- Central plate of a small quadcopter; everything bolts to it. Datum: centre of the rotor pattern, nose toward -y, mm.
- On top: four arms, 15 wide, 30° off the x axis, M3 at (±8.7, ±38.1) and (±26.5, ±48.4); a board stack, M3 at (±25, ±22.5), with bare solder joints 8 above the plate.
- On top: a mast foot, four M3 on a 20 square centred at (0, -64.3).
- Below: a computer housing, M3 at (±27.5, ±29) and (±23, -63). A camera fills x ±54, y -86 to -68, its top 1 below the plate.
- Leads pass at the centre (18 x 38 clear) and at (0, -49).
- Behind y = 60 a customer ties on a 50 x 30 receiver with 2.5 wide ties.
- Load: 12 N up at each rotor, (±107, ±94.9).
- Dry use; 500 a year.

Bare solder joints sit just above, so the plate should insulate. I rout it from 4 mm phenolic laminate, which needs no tooling.

Two rotors on one side bend the plate by 24 N x 107 mm = 2,570 N mm about its centreline. Less the openings, 104 mm of width remains there. If all of it shares the load, the stress is 2,570 / (104 x 4² / 6) = 9 MPa. The front or rear pair is harder on it: 24 N x 94.9 mm = 2,280 N mm about the x axis, where the window leaves 62 - 22 = 40 mm. That gives 2,280 / (40 x 4² / 6) = 21 MPa, the figure that counts, about a fifth of the 100 MPa or so at which such laminate breaks in bending.

The outline is 62 x 176 mm, just wide enough for the housing screws. A 22 x 44 mm window and an 11 x 7 mm slot pass the leads and leave room for rubber edging.

The four mast holes are countersunk from below, since raised heads would strike the camera, 1 mm away, or the housing.

The tail is a shelf with six slots, 3 mm wide, that take the customer's ties. All inside corners suit a 2.5 mm cutter.

The part in build123d (millimetres):

```python
"""Main plate."""

import math
from build123d import *

WHEELBASE, MOTOR_X, ARM_ANGLE = 286, 107, 30
MOTOR_Y = math.sqrt((WHEELBASE / 2) ** 2 - MOTOR_X ** 2)
ROTORS = {"front right": (-1, -1, -8), "rear left": (1, 1, 75), "front left": (1, -1, 55), "rear right": (-1, 1, 12)}  # side in x, side in y, first blade
M3_CLEAR = 3.2
POST_AT, ROOT_SCREW_AT = -93, -113.5
MAIN_T, MAIN_HALF, MAIN_NOSE, MAIN_TAIL = 4, 31, -79, 97
SLOT_W, SHELF_SLOTS, SHELF_SLOT_Y, SHELF_SLOT_L, CROSS_SLOT = 3, (-23, -10.5, 0, 10.5, 23), 83.5, 18, (64, 32)
MAIN_WINDOW = (22, 44, 5)
NOSE_SLOT_Y = -49
NOSE_SLOT = (11, 7, 3)
STACK_PITCH = (50, 45)
MAST_Y = -64.3
MAST_PITCH = 20
MAST_SINK = 6.8
HOUSE_SCREWS = [(s * x, y) for s in (-1, 1) for x, y in ((27.5, 29), (27.5, -29), (23, -63))]
FLIP = Rot(180, 0, 0)


def arm_place(sx, sy):
    return Location((sx * MOTOR_X, sy * MOTOR_Y, 0), (0, 0, sx * sy * ARM_ANGLE + (180 if sx < 0 else 0)))


def square(a, b, centre=(0, 0)):
    return [(centre[0] + sx * a / 2, centre[1] + sy * b / 2) for sx in (-1, 1) for sy in (-1, 1)]


ARMS = [arm_place(sx, sy) for sx, sy, _ in ROTORS.values()]
POSTS = [tuple((arm * Pos(POST_AT, 0)).position)[:2] for arm in ARMS]
ROOT_SCREWS = [tuple((arm * Pos(ROOT_SCREW_AT, 0)).position)[:2] for arm in ARMS]
STACK_SCREWS = square(*STACK_PITCH)
MAST_SCREWS = square(MAST_PITCH, MAST_PITCH, (0, MAST_Y))


def outline(corners):
    """A polygon of corners (x, y) or (x, y, radius)."""
    with BuildSketch() as sketch:
        with BuildLine():
            Polyline([c[:2] for c in corners], close=True)
        make_face()
        for x, y, radius in (c for c in corners if len(c) > 2 and c[2]):
            fillet(sketch.vertices().sort_by_distance((x, y, 0))[0], radius)
    face = sketch.face()
    return face if face.normal_at().Z > 0 else -face


def both_sides(half, across="x"):
    """The corners of a symmetric outline from those of one half."""
    other = [(-c[0], *c[1:]) if across == "x" else (c[0], -c[1], *c[2:]) for c in reversed(half) if c[across == "y"]]
    return half + other


def holes(places, diameter):
    with Locations(places):
        Circle(diameter / 2, mode=Mode.SUBTRACT)


with BuildPart() as plate:
    with BuildSketch():
        add(outline(both_sides([(MAIN_HALF, MAIN_NOSE, 6), (MAIN_HALF, MAIN_TAIL - 4, 2), (MAIN_HALF - 4, MAIN_TAIL, 2)])))
        with Locations([(x, SHELF_SLOT_Y) for x in SHELF_SLOTS]):
            SlotOverall(SHELF_SLOT_L, SLOT_W, rotation=90, mode=Mode.SUBTRACT)
        with Locations((0, CROSS_SLOT[0])):
            SlotOverall(CROSS_SLOT[1], SLOT_W, mode=Mode.SUBTRACT)
        with Locations((0, NOSE_SLOT_Y)):
            RectangleRounded(*NOSE_SLOT, mode=Mode.SUBTRACT)
        RectangleRounded(*MAIN_WINDOW, mode=Mode.SUBTRACT)
        holes(POSTS + ROOT_SCREWS + STACK_SCREWS + HOUSE_SCREWS, M3_CLEAR)
    extrude(amount=MAIN_T)
    with Locations([Pos(x, y) * FLIP for x, y in MAST_SCREWS]):
        CounterSinkHole(M3_CLEAR / 2, MAST_SINK / 2, counter_sink_angle=90)  # for ISO 10642 M3

result = plate.part
```
